- Upper half of an adjustable pull-and-push rod behind a prosthetic ankle.
- Datum: centre of its bearing; lengths run down the rod.
- Bearing, pressed in: spherical, 19 mm outside, outer ring 6 mm wide, inner ring 9 mm.
- Fork around it: 14 mm gap; its cheeks reach about 12 mm down the rod. The rod tilts sideways by about 7° in it. A washer on each side, 13 mm across, keeps the bearing's inner ring in the middle.
- Other half: an M10 × 1 stud that ends 29.6 mm from the datum at mid setting and moves 2.5 mm either way.
- A lock nut, 5 mm thick, tightens against this part's end at 47 mm.
- The user must be able to see that the stud is in.
- Load: 2.1 kN pull and 1 kN push in each step; 6.3 kN pull once.
- Indoors; 10 a year.

A round sleeve with an eye suits a lathe: turn ball and sleeve from 42CrMo4 bar, tap the end, then mill the ball flat and bore it.

The eye is 24 mm across and 9 mm wide. In the 14 mm fork that leaves 2.5 mm each side, good for about 12° of tilt. Beside the bearing at most 2.5 mm of steel remains, and 2.1 kN gives it 53 MPa (2,100 N / 40 mm²) before bending.

The sleeve is 14 mm across. Its thread is 22.5 mm deep, of which the stud fills 17.4 mm at mid setting, so the 2.5 mm of adjustment fits both ways. At full width the tap drill stops 4.5 mm short of the eye's flats, whose shoulders have R 3, so bore and step don't weaken the same section. Two 2 mm sight holes, 22.5 and 42 mm from the eye, open into the bore.

CAD program (FreeCAD, mm):

```python
"""Upper link."""

import math
import FreeCAD as App
import Part
from FreeCAD import Vector

TAP_DRILL = {4: 3.3, 5: 4.2, 6: 5, 8: 6.8, 10: 9}
DRILL_POINT, LEAD_IN = 140, 0.4
EYE_D, EYE_W, EYE_BLEND, FLAT_R = 24, 9, 5, 3
SLEEVE_D, SLEEVE_END, SLEEVE_FLAT = 14, 47, 17
LINK_THREAD, SLEEVE_TAP, SLEEVE_DRILL = 10, 22.5, 25.5
SIGHT_D, SIGHT_HOLES = 2, (22.5, 42)
BEARING_D = 19
BEARING_SEAT = BEARING_D - 0.02  # 19 N7; a stepped arbor presses the bearing to the middle of the eye, with retaining compound


def drilled(d, depth, full=None, full_depth=0):
    """The room of a blind hole that goes down from the origin and ends in the drill's point; threads are shown at full size."""
    point = d / 2 / math.tan(math.radians(DRILL_POINT / 2))
    mouth = [(full / 2, 0), (full / 2, -full_depth), (d / 2, -full_depth)] if full else [(d / 2, 0)]
    corners = [(0, 0), (0, -depth - point), (d / 2, -depth), *mouth[::-1], (0, 0)]
    profile = Part.Face(Part.makePolygon([Vector(r, 0, z) for r, z in corners]))
    return profile.revolve(Vector(0, 0, 0), Vector(0, 0, 1), 360)


def tapped(m, tap_depth, drill_depth):
    return drilled(TAP_DRILL[m], drill_depth, m, tap_depth)


def lead_in(d, mouth, inward):
    """The room of the chamfer at the mouth of a bore that goes inward from the point mouth."""
    return Part.makeCone(d / 2 + 3 * LEAD_IN, d / 2 - LEAD_IN, 4 * LEAD_IN, mouth - inward * (2 * LEAD_IN), inward)


def link_profile(shank):
    """Half section (r, z) of a link before its flats are milled: a ball at the origin, blended into a shank along +z."""
    ball_r = EYE_D / 2
    blend_r = SLEEVE_D / 2 + EYE_BLEND
    blend_z = math.sqrt((ball_r + EYE_BLEND) ** 2 - blend_r ** 2)
    centre = Vector(blend_r, 0, blend_z)
    half = math.atan2(blend_z, blend_r) / 2

    bottom = Vector(0, 0, -ball_r)
    blend_start = centre * (ball_r / (ball_r + EYE_BLEND))
    blend_mid = centre - Vector(math.cos(half), 0, math.sin(half)) * EYE_BLEND
    blend_end = Vector(SLEEVE_D / 2, 0, blend_z)

    ball = Part.Arc(bottom, Vector(ball_r, 0, 0), blend_start).toShape()
    blend = Part.Arc(blend_start, blend_mid, blend_end).toShape()
    outline = Part.makePolygon([blend_end, *[Vector(r, 0, z) for r, z in shank], Vector(0, 0, shank[-1][1]), bottom])
    return Part.Face(Part.Wire([ball, blend, *outline.Edges]))


UPPER_SHANK = [(SLEEVE_D / 2, SLEEVE_END - 0.5), (SLEEVE_D / 2 - 0.5, SLEEVE_END)]


def link_blank(shank, flat_end):
    link = link_profile(shank).revolve(Vector(0, 0, 0), Vector(0, 0, 1), 360)
    for y in (-EYE_W / 2 - EYE_D, EYE_W / 2):
        flat = Part.makeBox(2 * EYE_D, EYE_D, 2 * flat_end, Vector(-EYE_D, y, -flat_end))
        flat = flat.makeFillet(FLAT_R, [e for e in flat.Edges if e.BoundBox.XLength > EYE_D])
        link = link.cut(flat)
    link = link.removeSplitter()
    # bearing seat
    link = link.cut(Part.makeCylinder(BEARING_SEAT / 2, 2 * EYE_D, Vector(0, -EYE_D, 0), Vector(0, 1, 0)))
    for side in (-1, 1):
        link = link.cut(lead_in(BEARING_SEAT, Vector(0, side * EYE_W / 2, 0), Vector(0, -side, 0)))
    return link.removeSplitter()


link = link_blank(UPPER_SHANK, SLEEVE_FLAT)
thread = tapped(LINK_THREAD, SLEEVE_TAP, SLEEVE_DRILL)
link = link.cut(thread.translated(Vector(0, 0, SLEEVE_END)))
for z in SIGHT_HOLES:
    link = link.cut(Part.makeCylinder(SIGHT_D / 2, SLEEVE_D, Vector(-SLEEVE_D, 0, z), Vector(1, 0, 0)))

result = link.removeSplitter()
Part.show(result)
```
